Between a linear axis and its motor sits a shaft coupling that needs a rigid housing. Datum: the end cap's outer face and the centre line of the axis's 45 mm square beam (y rear, z up). The shaft axis is at y −3.5.

- Cap: round pilot 27.96 × 2 on the shaft axis; M4 threads, 10 deep, on a centred 35 mm square.
- Fixing screws: M4, shank 36, with heads 7 mm across and 15 long. The heads' own M4 threads hold the motor adapter.
- Coupling: 30 mm across, from 8 to 43 mm out. Its M4 clamp screws lie 13 and 38 out, 10 off the axis, and need a 3 mm key with the motor in place.
- A bearing nut, 18.5 mm over its corners, reaches 7.7 out.
- The motor adapter, still to be designed, needs a centring feature on the shaft axis.
- Motor torque: up to 1 N m.
- 1,500 a year.

A square tube with one bore suits a hollow 6063-T6 extrusion, cut to length and machined at both ends. Outside it is 45 mm square and 43.5 long, flush with the beam.

The 32 mm bore clears the coupling by 1 mm and leaves 3 mm of wall at the front. A 28 mm seat, 4.5 deep, fits the cap's pilot. The motor side has a 44 × 2.5 mm spigot with a chamfer. Because the shaft is off centre, the front face cuts this spigot flat. Spigot and both bores are cut in one set-up, so motor and screw line up.

The screw heads sit in 7.5 mm counterbores with 28 mm of housing under them. The shanks then enter the cap by 8 mm.

Three 6 mm holes lead to the clamp screws: two in front, at 13 and 38 out, and one on top that reaches the motor's hub from a second side.

The part in CadQuery (millimetres):

```python
"""Coupling housing. The face toward the drive cap lies at x = 0. The flange that suits the user's motor centres on the spigot and is screwed to the four housing screws."""

import cadquery as cq

CLEAR = {3: 3.4, 4: 4.5, 5: 5.5}
M4_SINK_D = 7.5
SIDE = 45
HALF = SIDE / 2
AXIS_Y = -3.5  # the shaft lies in front of the beam's centre line
DIE_R = 0.4
EDGE_CHAMFER = 2.5
CORNER = 17.5
CORNER_SCREWS = [(y, z) for y in (-CORNER, CORNER) for z in (-CORNER, CORNER)]
PILOT_D = 28
LEAD_IN = 0.5
HOUSING_L = 43.5
MOTOR_SPIGOT_D, MOTOR_SPIGOT_L = 44, 2.5
HOUSING_BORE, PILOT_SEAT_L = 32, 4.5
HOUSING_GRIP = 28
COUPLING_AT = 25.5  # its middle, from the drive cap
HUB_SCREW_X, HUB_SCREW_OFFSET = 12.5, 10  # the clamp screws, from the coupling's middle and off its axis
PLUG_HOLE_D = 6  # lets the key in; a soft plug closes each hole afterwards
PLUG_PLANES = [
    cq.Plane((-COUPLING_AT - HUB_SCREW_X, -HALF, HUB_SCREW_OFFSET), normal=(0, -1, 0)),
    cq.Plane((-COUPLING_AT + HUB_SCREW_X, -HALF, -HUB_SCREW_OFFSET), normal=(0, -1, 0)),
    cq.Plane((-COUPLING_AT - HUB_SCREW_X, AXIS_Y + HUB_SCREW_OFFSET, HALF), normal=(0, 0, 1)),
]


def revolved(*points):
    """A solid about the shaft axis from its half section (radius, depth from the drive cap)."""
    return (
        cq.Workplane("XY", origin=(0, AXIS_Y, 0))
        .polyline([(-depth, radius) for radius, depth in points])
        .close()
        .revolve(360, (0, 0), (1, 0))
    )


top, spigot = HOUSING_L + MOTOR_SPIGOT_L, MOTOR_SPIGOT_D / 2

# motor spigot, cut flat by the front face
motor_spigot = (
    cq.Workplane("YZ", origin=(-HOUSING_L, AXIS_Y, 0))
    .circle(spigot)
    .extrude(-MOTOR_SPIGOT_L)
    .intersect(cq.Workplane("YZ").rect(SIDE, SIDE).extrude(-top))
)

bore = revolved(
    (0, 0),
    (PILOT_D / 2 + LEAD_IN, 0),
    (PILOT_D / 2, LEAD_IN),
    (PILOT_D / 2, PILOT_SEAT_L),
    (HOUSING_BORE / 2, PILOT_SEAT_L),
    (HOUSING_BORE / 2, top - DIE_R),
    (HOUSING_BORE / 2 + DIE_R, top),
    (0, top),
)

# lead-in for the flange
flange_lead_in = revolved(
    (spigot - LEAD_IN, top),
    (spigot + LEAD_IN, top - 2 * LEAD_IN),
    (spigot + LEAD_IN, top),
)

housing = (
    cq.Workplane("YZ")
    .rect(SIDE, SIDE)
    .extrude(-HOUSING_L)
    .edges("|X")
    .chamfer(EDGE_CHAMFER)
    .union(motor_spigot)
    .cut(bore)
    .cut(flange_lead_in)
    .faces("<X")
    .workplane(origin=(0, 0, 0))
    .pushPoints(CORNER_SCREWS)
    .cboreHole(CLEAR[4], M4_SINK_D, top - HOUSING_GRIP)
)

for plane in PLUG_PLANES:  # for the key to the coupling's screws
    housing = housing.cut(cq.Workplane(plane).circle(PLUG_HOLE_D / 2).extrude(-HOUSING_BORE / 2))

result = housing
```
